Each drive wheel of an indoor robot needs a swinging carrier that lets it follow the floor by 8 mm up and down. Datum: floor z = 0, wheel axle y = 0.

- Axle: 15 mm, centre at z = 82.5, dropped in from above. A notch in its top has its flat 5.5 mm over the centre. A 42 × 16 mm clamp bar lies in the notch, with M6 screws at y = ±13.5.
- Pivot: shoulder screw, 16 mm by 20 long, at (120, 45), in a bush of 18 mm outside and 15 long.
- Fixed stop pin: 8 mm, at (80, 45).
- Spring: 19 mm outside, lower end at (55, 62), located by a 12 mm pin. It presses with 204 N, and 355 N at full bump.
- Motor torque: 16 N m peak. The wheel's middle is 57 mm outboard.
- Room across: 24 mm.
- 100 a year.

Three things happen along one lever: the wheel at its nose, the spring 65 mm from the pivot and the stop 40 mm from it. One profile milled from aluminium plate takes them all.

The slot for the axle is open at the top, so the motor drops in. The top face ends 0.4 mm below the axle's flat, so the clamp bar presses on the axle and not on the arm.

The stop is a 13.5 mm hole round the 8 mm pin. Its 2.75 mm of play, 40 mm from the pivot, becomes 8.25 mm at the wheel.

The tail is 34 mm deep, which leaves 7 mm or more round the reamed bush hole. At the stop hole, full bump and peak torque bend the arm up and down with at most about 9 N m. The wheel stands 57 mm outboard, so its load of up to 265 N twists the arm with 15 N m, and its traction of 194 N bends it sideways with 11. The two 10.25 mm lands beside the hole then see under 30 MPa in all, and 6061-T6 yields at about 240. The thickness of 19.8 mm leaves 0.2 mm of end play on the 20 mm shoulder.

CAD program (build123d, mm):

```python
"""Wheel arm."""

import math
from collections import namedtuple
from build123d import *

X = Vector(1, 0, 0)
Z = Vector(0, 0, 1)
SIDES = (1, -1)
PITCH = {2: 0.4, 2.5: 0.45, 3: 0.5, 4: 0.7, 5: 0.8, 6: 1, 8: 1.25, 12: 1.75}
LIGHT = 0.02
WHEEL_D = 165
AXLE_D = 15
AXLE_FLAT = 5.5
WHEEL_ARM_T = 19.8
UNDERSIDE = 28
PIVOT_Y = 120
PIVOT_Z = 45
PIVOT_BUSH = (16, 18, 15)
STOP_Y = 80
STOP_HOLE = 13.5
SPRING_Y = 55
SPRING_SEAT = 62
SPRING_D = 19
SPRING_PIN = (12, 16)
AXLE_CLAMP = (16, 42, 10)
CLAMP_SCREW_Y = 13.5
CLAMP_GAP = 0.4
PIVOT_BLOCK_Y = (68, 136)


def tan(angle):
    return math.tan(math.radians(angle))


Drilled = namedtuple("Drilled", "at along d depth tap thread sink ream", defaults=(0, 0, 0, False))


def plain(at, along, d, depth, ream=False):
    return Drilled(Vector(at), Vector(along), d, depth, ream=ream)


def tapped(at, along, screw, thread):
    """Drilled three pitches deeper than its thread."""
    return Drilled(Vector(at), Vector(along), {8: 6.8, 12: 10.2}.get(screw, screw - PITCH[screw]), thread + 3 * PITCH[screw], screw, thread)


def drill(holes):
    """Cuts the holes, with their drill points, threads and countersinks, from the part being built."""
    tools = []
    for h in holes:
        r = h.d / 2
        mouth = [(h.sink / 2, -1), (h.sink / 2, 0), (r, h.sink / 2 - r)] if h.sink else [(h.tap / 2, -0.1), (h.tap / 2, h.thread), (r, h.thread)] if h.tap else [(r, -0.1)]
        outline = [(0, mouth[0][1]), *mouth, (r, h.depth), (0, h.depth + r / tan(59))]
        tools.append(Plane(h.at, z_dir=h.along) * Solid.revolve(Face(Wire.make_polygon([(x, 0, z) for x, z in outline])), 360, Axis.Z))
    add(tools, mode=Mode.SUBTRACT)


def prism(face, plane, start, end, mode=Mode.ADD):
    """Extrudes a flat outline between two offsets of a plane, in the part being built."""
    extrude(plane.offset(start) * face, end - start, dir=plane.z_dir, mode=mode)


def polygon(*points, radius=0):
    turning = sum(a[0] * b[1] - b[0] * a[1] for a, b in zip(points, points[1:] + points[:1]))
    with BuildSketch() as outline:
        Polygon(*(points if turning > 0 else points[::-1]), align=None)
        if radius:
            fillet(outline.vertices(), radius)
    return outline.sketch


WHEEL_ARM_TOP = WHEEL_D / 2 + AXLE_FLAT - CLAMP_GAP


def wheel_arm_outline():
    """The swing arm, from the side: the motor's axle lies in the slot in its nose, the spring stands on its back, and its tail turns on the pivot."""
    nose, tail, top, knee = AXLE_CLAMP[1] / 2 + 3, PIVOT_BLOCK_Y[1], WHEEL_ARM_TOP, SPRING_Y - SPRING_D / 2 - 4
    with BuildSketch() as outline:
        add(polygon((-nose, top), (-nose, top - 22), (knee, UNDERSIDE), (tail, UNDERSIDE), (tail, SPRING_SEAT), (knee, SPRING_SEAT), (nose, top), radius=5))
        with Locations((0, WHEEL_D / 2 + AXLE_D / 2)):
            SlotCenterToCenter(AXLE_D, AXLE_D, rotation=90, mode=Mode.SUBTRACT)
        fillet(outline.vertices().group_by(Axis.Y)[-1].sort_by_distance((0, top))[:2], 1)
    return outline.sketch


def clamp_screws(z):
    return [Vector(0, s * CLAMP_SCREW_Y, z) for s in SIDES]


def wheel_arm_holes():
    x, deep = -WHEEL_ARM_T / 2, WHEEL_ARM_T + 1
    return [plain((x, PIVOT_Y, PIVOT_Z), X, PIVOT_BUSH[1], deep, ream=True), plain((x, STOP_Y, PIVOT_Z), X, STOP_HOLE, deep),
            plain((0, SPRING_Y, SPRING_SEAT), -Z, SPRING_PIN[0] - LIGHT, SPRING_PIN[1] / 2, ream=True), *(tapped(at, -Z, 6, 12) for at in clamp_screws(WHEEL_ARM_TOP))]


with BuildPart() as part:
    prism(wheel_arm_outline(), Plane.YZ, -WHEEL_ARM_T / 2, WHEEL_ARM_T / 2)
    drill(wheel_arm_holes())

result = part.part
```
